The right wing of a small drone slides onto two carbon rods and must click into place, stay on in flight, and come off at 5 to 10 N, besides the elevon drive's friction, when it hits a branch. Between the fuselage's side, 13 mm from the centreline, and the foam wing's root at 14 mm sits the part wanted here; it may reach into the foam from below. A station is the distance in millimetres aft of the nose cap's front face. The rods are 2 mm thick at station 60 and 1.5 mm at station 100, 2.4 mm above the wing's underside, and run in tubes of 3 and 2.5 mm that begin at the foam's root and need an end stop. At station 72 the fuselage's wall, 0.8 mm thick, has a window 4.8 mm wide, from 1.4 to 4.8 mm above the wing's underside. Quantity: 100 a year.

Foam can't hold a latch or stop a tube, so the wing gets a hard root: a 1 mm plate of printed PA12, let in flush from station 55 to 102.

- Two bosses bridge the 1 mm to the fuselage and stop the wing there. Each has a shoulder for its tube and a funnel that finds the rod.
- The latch is a pair of prongs 1.3 mm thick and 2.8 mm high. They root 8.5 mm inside the foam, in a box that gives them room, because a prong that began at the plate would be too short to bend.
- From root to barb they measure 10.8 mm. Passing the window bends each by 0.65 mm, a strain of 1.1 per cent at 1.4 N.
- With a 55 degree back face and friction of 0.3, the pair lets go at about 8 N. The front slopes at 25 degrees, so the wing goes on with less than half of that.
- The prongs are printed lying along the layers.

The part in FreeCAD (millimetres):

```python
"""Right rib.

x runs outboard from the aircraft's centreline, y forward (y = -station), and z up from the wing's flat underside.
"""

import math
import FreeCAD as App
import Part
from FreeCAD import Vector

SIDES = (1, -1)
WALL = 0.8  # printed nylon shells
PLAY = 0.2  # on each side, between printed pieces that slide
FIT = 0.3  # in all, round a bought part in a printed seat
HALF_WIDTH = 13
TOP = 34
ROOT_X = 14
RIB, RIB_SPAN, RIB_HEIGHT = 1, (55, 102), (5.2, 4.5)  # let into the root from below
JOINERS = ((60, 2, 3, 62), (100, 1.5, 2.5, 80))  # station, rod, sleeve, reach from the centreline
JOINER_RISE = 2.4
JOINER_FUNNEL = 0.7
LATCH_AT, LATCH_RISE, LATCH_ROOT_X, LATCH_PRONG, LATCH_GAP, LATCH_SLIT = 72, (1.7, 4.5), 22.5, 1.3, 2, 0.5  # two prongs hold each wing on
LATCH_BARB, LATCH_RAMP, LATCH_LEAD = 0.75, 55, 25


def tan(angle):
    return math.tan(math.radians(angle))


INNER = HALF_WIDTH - WALL
LATCH_WIDTH = LATCH_GAP + 2 * LATCH_PRONG
LATCH_BOX = (LATCH_ROOT_X + 1.5, LATCH_WIDTH + 2 * (LATCH_SLIT + WALL), LATCH_RISE[1] + FIT)  # the foam's pocket: reach, width, depth


def block(x, station, z):
    return Part.makeBox(x[1] - x[0], station[1] - station[0], z[1] - z[0], Vector(x[0], -station[1], z[0]))


def round_x(d, x, station, z):
    return Part.makeCylinder(d / 2, x[1] - x[0], Vector(x[0], -station, z), Vector(1, 0, 0))


def lead_in(d, at, way, size):
    """A chamfer at the mouth of a hole that runs from a point along a direction."""
    return Part.makeCone(d / 2 + size, d / 2, size, at, way)


def about(middle, size):
    return (middle - size / 2, middle + size / 2)


def polygon(points):
    return Part.Face(Part.makePolygon(points + points[:1]))


def profile(corners, x=0):
    """A face through (station, z) corners, along the fuselage."""
    return polygon([Vector(x, -s, z) for s, z in corners])


def top_view(corners, z):
    """A level face through (x, station) corners."""
    return polygon([Vector(x, -s, z) for x, s in corners])


def rib_face():
    """The root rib's outline, whose top falls with the wing's."""
    (front, rear), (high, low) = RIB_SPAN, RIB_HEIGHT
    return profile([(front, 0), (rear, 0), (rear, low), (front, high)], ROOT_X)


def latch_pocket(height):
    """The box in which the latch's prongs have room to bend."""
    reach, width, _ = LATCH_BOX
    box = block((ROOT_X, reach), about(LATCH_AT, width), (0, height))
    corners = [e for e in box.Edges if e.BoundBox.ZLength > height / 2 and abs(e.CenterOfMass.x - reach) < 1e-4]
    return box.makeFillet(RIB, corners)


def make_right_rib():
    """Ties both sleeves at the root, stops the wing on the fuselage's side and latches it inside that same wall; the latch lets go in a crash."""
    low, high = LATCH_RISE
    inner, outer = LATCH_GAP / 2, LATCH_WIDTH / 2
    foot = INNER + PLAY / 2 / tan(LATCH_RAMP)
    crest = foot - LATCH_BARB / tan(LATCH_RAMP)
    tip = crest - PLAY - (LATCH_BARB + FIT) / tan(LATCH_LEAD)
    prong = [(LATCH_ROOT_X, inner), (LATCH_ROOT_X, outer), (foot, outer), (crest, outer + LATCH_BARB), (crest - PLAY, outer + LATCH_BARB), (tip, outer - FIT), (tip, inner)]
    rib = latch_pocket(high).fuse(rib_face().extrude(Vector(RIB, 0, 0))).removeSplitter()
    slot = about(LATCH_AT, LATCH_WIDTH + 2 * LATCH_SLIT)
    rib = rib.cut(block((ROOT_X, LATCH_ROOT_X), slot, (low - LATCH_SLIT, TOP)))
    rib = rib.cut(block((ROOT_X + RIB, LATCH_ROOT_X), slot, (0, low)))
    for way in SIDES:
        face = top_view([(x, LATCH_AT + way * s) for x, s in prong], low)
        rib = rib.fuse(face.extrude(Vector(0, 0, high - low)))
    for station, rod, sleeve, _ in JOINERS:  # a boss with a funnel for the joiner, and a shoulder for the sleeve
        rib = rib.fuse(round_x(sleeve + 2 * WALL, (HALF_WIDTH, ROOT_X), station, JOINER_RISE))
        rib = rib.cut(round_x(sleeve + PLAY, (ROOT_X, ROOT_X + RIB), station, JOINER_RISE))
        rib = rib.cut(round_x(rod + FIT, (HALF_WIDTH, ROOT_X), station, JOINER_RISE))
        rib = rib.cut(lead_in(rod + FIT, Vector(HALF_WIDTH, -station, JOINER_RISE), Vector(1, 0, 0), JOINER_FUNNEL - FIT / 2))
    return rib.removeSplitter()


result = make_right_rib()
Part.show(result)
```
